A 26 N m servo motor, 52 N m at peak, drives a robot's shoulder at up to 5,400 rpm. Its shaft is to be designed, 48 a year. z = 0 is the mounting face, positive into the motor; mm.

- Output: a reducer's bore of 28, with a keyway for an 8 x 7 x 32 key. The bore begins at z = -5, and the shaft's end lies at z = -58.
- Oil seal for a 30 shaft at z = -4 to 3.
- Front bearing 30 x 62 x 16 from z = 9, fixed. Rear bearing 20 x 47 x 14 from z = 177, floating.
- Rotor: bore 44, from z = 28 to 128, pressed on.
- Brake: 35 N m, at z = 142 to 177. Its hub has a 24 bore with one flat.
- Resolver rotor: bore 12, 16 long, from z = 195.
- The rotor's air gap is 0.6, so the seats must run true to each other.

Concentric seats decide the process. I turn the shaft from 42CrMo4, mill keyway and flat, harden it, and grind all seats between the same two centres. Plain ends couldn't be held that way, so 60 degree centre holes, 4 mm in the output end and 2.5 mm in the resolver's end, are drilled before turning.

The diameters fall away from a 50 mm collar at z = 26 to 28. Rotor, brake hub, rear bearing and resolver go on from the rear, and the front bearing from the output end, over the seal's track. The rotor seat is 0.03 mm over its bore and the bearing seats 0.01 mm. A short 35 mm step stops the front bearing's inner ring.

The keyway is 4 mm deep. At 52 N m the key pushes with 52 / 0.014 = 3.7 kN, or 52 MPa on the 24 x 3 mm of its side that is straight and stands in the reducer's bore. The brake's flat lies 10.5 mm from the axis, which takes only 1.5 mm off the 24 mm seat. The seal runs on the same ground 30 mm surface as the bearing. Pressed on cold, the bearing could score that track, so it is first warmed by 60 degrees: its bore grows by 0.02 mm and slides over.

CAD program (build123d, mm):

```python
"""Large motor shaft."""

import math
from collections import namedtuple
from build123d import *

LEAD = 0.5  # lead-in chamfer
TIGHT = 0.03  # interference of the pressed rotor
GRIP = 0.01
Bearing = namedtuple("Bearing", "name bore d width grams")
BEARINGS = {
    "6001": Bearing("BEARING 6001", 12, 28, 8, 22),
    "6002": Bearing("BEARING 6002", 15, 32, 9, 30),
    "6003": Bearing("BEARING 6003", 17, 35, 10, 39),
    "6005": Bearing("BEARING 6005", 25, 47, 12, 80),
    "6204": Bearing("BEARING 6204", 20, 47, 14, 106),
    "6205": Bearing("BEARING 6205", 25, 52, 15, 128),
    "6206": Bearing("deep groove ball bearing 6206, 30 x 62 x 16", 30, 62, 16, 200),
    "NA4901": Bearing("needle roller bearing NA4901, 12 x 24 x 13", 12, 24, 13, 28),
    "NA4902": Bearing("needle roller bearing NA4902, 15 x 28 x 13", 15, 28, 13, 36),
    "NKIA5903": Bearing("needle roller and angular ball bearing NKIA5903, 17 x 30 x 18", 17, 30, 18, 56),
    "61812": Bearing("thin section ball bearing 61812, 60 x 78 x 10", 60, 78, 10, 110),
    "32920": Bearing("taper roller bearing 32920, 100 x 140 x 25", 100, 140, 25, 1150),
    "32907DB": Bearing("taper roller bearing 32907, matched pair back to back with spacers, 35 x 55 x 32", 35, 55, 32, 270),
}
Seal = namedtuple("Seal", "bore d width")
Motor = namedtuple("Motor", "width corner length pilot pilot_h pcd screw flange rear shield lid tie tie_pcd tie_angle seal front back front_z stator bored air hub stack coil brake resolver nose torque holds lead")
MOTORS = {
    "Large": Motor(155, 38, 245, 130, 4, 184, 10, 22, 180, 15, 5, 5, 157, 27, Seal(30, 47, 7), "6206", "6204", 9, 146, 10, 104, 44, (28, 128), 11, (112, 35, 24, 5), (52, 16, 12), (28, 58), 26, 35, (3.6, 9)),
    "Medium": Motor(130, 34, 242, 110, 4, 150, 8, 22, 180, 15, 5, 5, 130, 27, Seal(25, 40, 7), "6205", "6204", 10, 115, 4, 70, 36, (38, 128), 10, (92, 35, 24, 5), (52, 16, 12), (24, 53), 13, 20, (2.8, 7)),
    "Small": Motor(80, 22, 172, 60, 3, 92, 5, 12, 125, 10, 5, 4, 76, 25, Seal(17, 30, 7), "6003", "6001", 8, 68, 4, 42, 22, (28, 86), 7, (52, 26, 15, 3), (37, 14, 8), (10, 8), 3, 5, (1.6, 4)),
}
KEY_W, KEY_H, KEY_L, KEY_SUNK = 8, 7, 32, 4  # DIN 6885 A, on the motor shafts
WAYS = {"+X": (1, 0, 0), "-X": (-1, 0, 0), "+Y": (0, 1, 0), "-Y": (0, -1, 0), "+Z": (0, 0, 1), "-Z": (0, 0, -1)}
Blank = namedtuple("Blank", "outside bore", defaults=((),))  # contours of a turned piece, as (diameter, z)


def facing(way, at=(0, 0, 0)):
    return Plane(at, x_dir=(0, 1, 0) if "X" in way else (1, 0, 0), z_dir=WAYS[way])


def on(axis, level, points):
    """Points in space from points on a face square to the axis."""
    return [Vector({"X": (level, a, b), "Y": (a, level, b), "Z": (a, b, level)}[axis]) for a, b in points]


def rounded(points, radius=0):
    """A closed outline; a corner's own radius may follow its two coordinates."""
    corners, edges = [Vector(p[0], p[1]) for p in points], []
    ends = []
    for k, p in enumerate(corners):
        r = points[k][2] if len(points[k]) > 2 else radius
        a, b = (corners[k - 1] - p).normalized(), (corners[(k + 1) % len(corners)] - p).normalized()
        half = math.radians(a.get_angle(b)) / 2
        ends.append((p + a * (r / math.tan(half)), p + (a + b).normalized() * (r / math.sin(half) - r), p + b * (r / math.tan(half))) if r else (p,))
    for this, following in zip(ends, ends[1:] + ends[:1]):
        edges += [Edge.make_three_point_arc(*this)] if len(this) > 1 else []
        edges.append(Edge.make_line(this[-1], following[0]))
    return Wire(edges)


def box_outline(x0, x1, y0, y1):
    return [(x0, y0), (x1, y0), (x1, y1), (x0, y1)]


def level(axis, at):
    """The plane square to an axis, on which points read (y, z), (x, z) or (x, y)."""
    return {"X": Plane.YZ.offset(at), "Y": Plane.XZ.offset(-at), "Z": Plane.XY.offset(at)}[axis]


def prism(axis, start, end, wire):
    return Solid.extrude(level(axis, start) * Face(wire), Vector(WAYS["+" + axis]) * (end - start))


def turned(axis, contour, about=(0, 0)):
    """A solid of revolution from corners (diameter, level) or (diameter, level, radius)."""
    section = Plane.XZ * Face(rounded([(p[0] / 2, *p[1:]) for p in contour]))
    return facing("+" + axis, on(axis, 0, [about])[0]) * Solid.revolve(section, 360, Axis.Z)


def contour(start, sections, inside):
    """Corners of a stepped contour from sections (diameter, end) or (diameter, end, chamfer); corners that stand out are chamfered."""
    corners, way = [], 1 if inside else -1
    for k, (d, end, *own) in enumerate(sections):
        edge = (own[0] if own else LEAD) * bool(d)
        before, after = (sections[j][0] if 0 <= j < len(sections) else way * 1000 for j in (k - 1, k + 1))
        first, last = (min(edge, (n - d) * way / 4) if (n - d) * way > 0 else 0 for n in (before, after))
        corners += [(d + 2 * way * first, start), (d, start + first)] if first else [(d, start)]
        corners += [(d, end - last), (d + 2 * way * last, end)] if last else [(d, end)]
        start = end
    return corners


def shaft(start, *sections):
    return contour(start, sections, False)


def bore(start, *sections):
    return contour(start, sections, True)


def lathed(blank):
    inner = list(blank.bore) or [(0, blank.outside[0][1]), (0, blank.outside[-1][1])]
    return turned("Z", [*blank.outside, *inner[::-1]])


def resolver_z(m):
    return m.rear + m.shield


def brake_z(m):
    return m.rear - 3 - m.brake[1]


CENTRES = (4, 2.5)  # drills of the centre holes, in the output end and the resolver's end


def centre_holes(start, end):
    """The contour of a 60 degree centre hole in each end, between which the seats are ground."""
    hole = lambda d, at, way: [(2.12 * d, at), (d, at + way * 0.97 * d), (d, at + way * 1.85 * d), (0, at + way * 2.15 * d)]
    return [*hole(CENTRES[0], start, 1), *hole(CENTRES[1], end, -1)[::-1]]


STEM_L = 20  # small motor only: how deep a pinion's stem sits in its bored shaft


def motor_shaft_blank(m):
    front, back, (nose_d, nose_l) = BEARINGS[m.front], BEARINGS[m.back], m.nose
    seat, end = m.front_z + front.width, resolver_z(m) + m.resolver[1]
    body = [(front.bore + GRIP, seat, LEAD * (front.bore > nose_d + 1)), (front.bore + 5, min(seat + 3, m.stack[0] - 2)), (m.hub + 6, m.stack[0]), (m.hub + TIGHT, m.stack[1] + 2), (m.brake[2], m.rear - 3), (back.bore + GRIP, resolver_z(m)), (m.resolver[2] + GRIP, end)]
    if m.width < 100:
        return Blank(shaft(-nose_l, *body), bore(-nose_l, (nose_d, STEM_L + 4 - nose_l), (0, end)))
    return Blank(shaft(-nose_l, (nose_d, -m.pilot_h - 1, 1), *body), centre_holes(-nose_l, end))


def key_z(m):
    return KEY_L / 2 + 6 - m.nose[1]


def brake_flat(m):
    """How far the flat that drives the brake disc lies from the axis."""
    return BEARINGS[m.back].bore / 2 + 0.5


size = "Large"

m = MOTORS[size]
with BuildPart() as spindle:
    add(lathed(motor_shaft_blank(m)))
    add(prism("X", brake_flat(m), 30, rounded(box_outline(-20, 20, brake_z(m), m.rear))), mode=Mode.SUBTRACT)
    if m.width > 100:
        with BuildSketch(Plane.YZ.offset(m.nose[0] / 2 - KEY_SUNK)):
            with Locations((0, key_z(m))):
                SlotOverall(KEY_L, KEY_W, rotation=90)
        extrude(amount=KEY_H, mode=Mode.SUBTRACT)

result = spindle.part
```
